An operator sits at a test desk with knees in a recess. The recess needs a smooth lining on its sides and top, to keep legs away from frame and wiring.

Datum: rear face of the desk's front apron, at the middle of the opening's lower edge. Sizes in mm.

- The apron is 1.5 steel. Its opening is 920 wide and 578 high, with upper corners of radius 50; the lining must be flush with it.
- A steel panel closes the recess 248.8 behind the datum. Over the middle 570 its top is folded back as a shelf, level with the lining's top; the bend's outer radius is 2.4.
- Two drawer brackets are spot-welded on top of the lining and the shelf, their feet between 232 and 257 either side of the middle, from 8.5 behind the datum to beyond the rear panel.
- With the drawer out and leaned on, each bracket presses down with 133 N about 50 behind the apron and lifts with 83 N at 230.
- The floor side stays open.
- Yearly need: 40.

Knees rub along this surface, so I want no seam or screw in it. One strip of 1.5 mm steel runs up one side, over the top and down the other. Its blank is about 2 × 528 + 820 + π × 50.75 = 2,035 mm long and 248.8 mm wide, plain enough to laser-cut and then roll at two corners.

The inside of the strip follows the opening exactly: 920 mm wide, 578 mm high, radius 50 mm. It therefore butts against the apron's back and is stitched there by TIG from behind. The rear edge meets the panel and is welded too. Over the middle 570 of the top it meets the panel's bend: the weld fills the groove there, 0.2 mm wide at the underside and 2.4 mm at the top, and must be flush where the brackets' feet cross it.

Those two welded edges carry the drawer. The brackets bridge from one to the other, so the thin top has little bending to do between them. Using the apron's thickness makes the welds easy to balance. Powder coat goes on after welding.

The model, in CadQuery:

```python
"""Knee lining. The origin is the datum; y is up, and the recess runs back along -z."""

import cadquery as cq

THIN = 1.2
SKIN = 1.5
SKIRT_Z = 100
RECESS_W, RECESS_D, RECESS_Z, RECESS_R = 920, 250, 678, 50


def recess_outline(grow=0.0):
    height = RECESS_Z - SKIRT_Z + grow
    return (
        cq.Sketch()
        .push([(0, height / 2)])
        .rect(RECESS_W + 2 * grow, height)
        .reset()
        .vertices(">Y")
        .fillet(RECESS_R + grow)
        .reset()
    )


depth = RECESS_D - THIN
recess = cq.Workplane("XY").placeSketch(recess_outline()).extrude(-depth)
lining = cq.Workplane("XY").placeSketch(recess_outline(SKIN)).extrude(-depth).cut(recess)

result = lining
```
